In a robot's forked wrist, one side of the swinging body is carried by a drive and the other by this part, which also lets wires and their plugs through along the bend axis. It must go in from outside once the body is between the cheeks. Taking the cheek's outer face as datum, the cheek has a 66 mm bore 7 mm deep, a flat 93 mm across and four M4 threads on a 79 mm circle; the body's 60 x 78 x 10 bearing, its outer ring pressed in, lies from 9 to 19 mm inward. Up to 25 mm inward and 10 mm outward are free. The part stands still, carries 300 N across the axis at rest and 800 N in a hard stop, needs 40 mm of clear bore, and 300 are made yearly.

But for its four 4.5 mm screw holes, everything about this part is round and on one axis, so it is turned from C45 in one piece and then drilled. The order of assembly gives the steps, largest outside: a flange 90 mm across and 5 mm thick, a 65.96 mm pilot for the cheek, and a 59.98 mm nose for the bearing.

The bearing's outer ring is pressed in, so its inner ring has to slide. The nose is a sliding fit, and its shoulder stops 0.5 mm short of the ring. Tolerances in the cheeks then cannot load the bearing endways. The nose reaches to the ring's far face, 19 mm inward, so the ring is carried over nearly its full width.

A 50 mm bore leaves a 5 mm wall at the nose, plenty for 800 N, and gives the plugs room. Both mouths are chamfered by 1 mm to spare the wires. The 0.5 mm chamfers on nose and pilot help the part in from outside.

CAD program (build123d, mm):

```python
"""Wrist journal.

z runs outward along the bend axis from the wrist's centre; the flat on the cheek's outer face, the brief's datum, is at z = 62.
"""

import math
from dataclasses import dataclass, replace
from build123d import *

UP = (Align.CENTER, Align.CENTER, Align.MIN)
DOWN = (Align.CENTER, Align.CENTER, Align.MAX)
PITCH = {3: 0.5, 4: 0.7, 5: 0.8, 6: 1, 8: 1.25, 10: 1.5, 12: 1.75}  # ISO 261 coarse
CLEARANCE = {3: 3.4, 4: 4.5, 5: 5.5, 6: 6.6, 8: 9, 10: 11, 12: 13.5, 16: 18}  # ISO 273, medium series, but for M16, which has 17.5 there
COUNTERBORE = {3: 6.5, 4: 8, 5: 10, 6: 11, 8: 15, 10: 18, 12: 20}
FIT = 0.04
END_PLAY = 0.5


def polar(r, angle):
    return r * math.cos(math.radians(angle)), r * math.sin(math.radians(angle))


def ring(circle, count, start=0):
    return tuple(polar(circle / 2, start + 360 * k / count) for k in range(count))


def facing_z(z, x=0, y=0, way=1):
    return Plane((x, y, z), x_dir=(1, 0, 0), z_dir=(0, 0, way))


def within(frame, plane):
    return Plane(frame.location * plane.location)


@dataclass(frozen=True)
class Screws:
    """A pattern of screws: the face under their heads, and the grip from there to the tapped piece."""

    seat: Plane
    spots: tuple
    d: int
    length: int
    grip: float
    sunk: float = 0  # depth of the counterbore
    through: float = 0  # wall that the thread runs right through
    fine: float = 0  # pitch, if not coarse
    wide: float = 0  # clearance hole, if not of the medium series

    @property
    def clearance(self):
        return self.wide or CLEARANCE[self.d]

    @property
    def pitch(self):
        return self.fine or PITCH[self.d]

    @property
    def thread_depth(self):
        return self.through + 2.5 * self.pitch if self.through else math.ceil(self.length - self.grip + 2 * self.pitch)

    @property
    def drill_depth(self):
        return math.ceil(self.thread_depth + 2 * self.pitch)

    def on(self, frame):
        return replace(self, seat=within(frame, self.seat))

    def over_washer(self):
        thick = CARRIER_WASHERS[self.d][2]
        return replace(self, seat=self.seat.offset(thick), grip=self.grip + thick)

    def places(self, below=0):
        return [self.seat.location * Pos(x, y, -below) for x, y in self.spots]

    def clear(self):
        with Locations(*self.places()):
            Cylinder(self.clearance / 2, self.grip, align=DOWN, mode=Mode.SUBTRACT)
            if self.sunk:
                Cylinder(COUNTERBORE[self.d] / 2, self.sunk, align=UP, mode=Mode.SUBTRACT)

    def tap(self):
        with Locations(*self.places(self.grip)):
            Cylinder(self.d / 2, self.drill_depth, align=DOWN, mode=Mode.SUBTRACT)

    def threads(self):
        ends = zip(self.places(self.grip), self.places(self.grip + (self.through or self.thread_depth)))
        return [{"male": False, "d": self.d, "pitch": self.pitch, "from": point(a), "to": point(b)} for a, b in ends]


def point(frame, x=0, y=0, z=0):
    return [round(v, 3) for v in (frame * Pos(x, y, z)).position]


BEARING = (60, 78, 10)
CABLE_EDGE = 1
CARRIER_WASHERS = {10: (10.5, 20, 2), 8: (8.4, 16, 1.6)}  # ISO 7089
WRIST_HALF = 53
FORK_SEAT = 62
JOURNAL, JOURNAL_BORE, JOURNAL_FLANGE = 66, 50, (90, 5)
JOURNAL_SCREWS = Screws(facing_z(FORK_SEAT + JOURNAL_FLANGE[1]), ring(79, 4, 45), 4, 12, JOURNAL_FLANGE[1], through=7)


def turned(profile, plane=Plane.XY, rounds=()):
    """A profile of (radius, z) revolved about the plane's normal; rounds are (corner's index, radius)."""
    with BuildPart() as body:
        with BuildSketch(within(plane, Plane.XZ)) as half:
            Polygon(*profile, align=None)
            for index, r in rounds:
                fillet(half.vertices().sort_by_distance((*profile[index], 0))[0], r)
        revolve(axis=Axis(plane.origin, plane.z_dir))
    return body.part


def cable_bore(d, top, bottom):
    """The profile of a bore with both mouths chamfered, from the top down."""
    return [(d / 2 + CABLE_EDGE, top), (d / 2, top - CABLE_EDGE), (d / 2, bottom + CABLE_EDGE), (d / 2 + CABLE_EDGE, bottom)]


def journal_profile():
    seat, top = WRIST_HALF - BEARING[2], FORK_SEAT + JOURNAL_FLANGE[1]
    nose, pilot, shoulder = (BEARING[0] - FIT / 2) / 2, (JOURNAL - FIT) / 2, WRIST_HALF + END_PLAY
    return [(nose - 0.5, seat), (nose, seat + 0.5), (nose, shoulder), (pilot - 0.5, shoulder), (pilot, shoulder + 0.5), (pilot, FORK_SEAT),
            (JOURNAL_FLANGE[0] / 2, FORK_SEAT), (JOURNAL_FLANGE[0] / 2, top)]


outside = journal_profile()
with BuildPart() as journal:
    add(turned([*outside, *cable_bore(JOURNAL_BORE, outside[-1][1], outside[0][1])]))
    JOURNAL_SCREWS.clear()

result = journal.part
```
